- The pin links an air cylinder's rod end to a rocker that swings a sprue picker's arm. Fitters move it along the rocker's slot to set the swing's angle and side.
- Datum: the rocker's front face.
- Rocker: steel, 12.7 thick, with a curved slot 12.7 wide.
- Behind it: a conical spring washer, 3 thick when flat, and an M12 nut, 10.8 high.
- In front: the rod end's ball, bore 12, 16 wide, its middle at 26.8. It must come off without loosening the rocker.
- A fixed column stands 52 mm in front of the datum. Its head, 126 across about the swing axis, stands 35 in front; the pin's middle stays at least 91 from that axis.
- Load: 754 N across the pin at the ball. As the rocker swings, the force turns until it acts along the slot, and the pin must not slip.
- 500 a year.

Slipping along the slot is the first risk. At a friction of 0.15 on one face, 754 N needs 5 kN of clamping, which an M12 thread gives several times over. A 24 mm collar, 8 thick, bears on the rocker beside the slot. Two flats, 21 apart, let a spanner hold it while the nut is turned.

Toward the ball the pin is 15 across, then steps down to 11.96 for the 12 mm bore. The step locates the ball, and a circlip in a groove 1.1 wide keeps it on, so the rod end comes off without the rocker, but not while the arm hangs: the ball needs 16 in front of the pin's tip, and the column leaves 52 - 38.3 = 13.7. Swing the arm out by 90 degrees and prop both its ends, for nothing holds it once the cylinder is vented. The pin then stands 95 to the side of the column's middle, and the rod end's eye, 30 across, reaches in to 80, clear of the head's 63. Vent the cylinder, free its other end and turn it clear of the column; then take off the circlip and draw the rod end forward. At the collar the 15 mm neck sees 754 N x 18.8 mm, about 43 MPa, which suits plain C45.

The piece is round but for its flats, so it is turned from bar in two chuckings. It is 67.3 long and reaches 38.3 in front of the rocker: short of the column at 52, but past the face of its head at 35. It clears the head to the side, for its flank stays 91 - 6 = 85 from the swing axis and the head ends at 63.

The part in build123d (millimetres):

```python
"""Crank pin, along z: the rocker's front face lies at z = 0, the ball toward -z and the nut toward +z."""

from build123d import *

CUT, KEEP = Mode.SUBTRACT, Mode.INTERSECT
LEAD = 0.5  # lead-in chamfer


def outline(corners, plane=Plane.XY):
    """A face through corners (u, v) or (u, v, radius)."""
    face = Face(Wire.make_polygon([c[:2] for c in corners]))
    for c in corners:
        if len(c) > 2:
            face = face.fillet_2d(c[2], [face.vertices().sort_by_distance((*c[:2], 0))[0]])
    return plane * (face if face.normal_at().Z > 0 else -face)


def spun(profile):
    return Solid.revolve(outline(profile, Plane.XZ), 360, Axis.Z)


def turn(profile, place=Location(), mode=Mode.ADD):
    """Revolves a profile of (radius, z) about the z axis of place."""
    add(place * spun(profile), mode=mode)


def block(xs, ys, zs, mode=Mode.ADD):
    with Locations(Vector(*(sum(s) / 2 for s in (xs, ys, zs)))):
        Box(*(abs(s[1] - s[0]) for s in (xs, ys, zs)), mode=mode)


NOSE_END = 100
SWING_Y = 86  # plane of the swing cylinder
CAP_SPIGOT = 3
SPACER = (25.1, 32, 16)  # bore, outside, length
END_PLAY = 0.2  # of the rocker's shaft, along its axis
REAR_SEAT = NOSE_END - CAP_SPIGOT - END_PLAY
ROCKER_Y = REAR_SEAT + SPACER[2]
BALL_W, PIN_D, PIN_COLLAR, PIN_FLATS = 16, 12, 24, 21
CLIP_GROOVE = (11.5, 1.1)  # DIN 471, 12 x 1
PIN_BALL = SWING_Y + BALL_W / 2 - ROCKER_Y
PIN_CLIP = PIN_BALL - BALL_W - 0.1
PIN_END, PIN_THREAD = PIN_CLIP - 3.4, (9, 29)
PIN_EYE_SIDE = [(5.48, PIN_END), (5.98, PIN_END + LEAD), (5.98, PIN_BALL), (7.5, PIN_BALL), (7.5, -8), (PIN_COLLAR / 2, -8)]
PIN_NUT_SIDE = [(5, PIN_THREAD[1]), (PIN_D / 2, PIN_THREAD[1] - 1), (PIN_D / 2, 0), (PIN_COLLAR / 2, 0)]


def groove(root, width, low, outside=40):
    turn([(root / 2, low), (outside / 2, low), (outside / 2, low + width), (root / 2, low + width)], mode=CUT)


with BuildPart() as pin:
    turn([(0, PIN_END), *PIN_EYE_SIDE, *PIN_NUT_SIDE[::-1], (0, PIN_THREAD[1])])
    groove(*CLIP_GROOVE, PIN_CLIP - CLIP_GROOVE[1])
    block((-PIN_FLATS / 2, PIN_FLATS / 2), (-20, 20), (-50, 50), KEEP)

result = pin.part
```
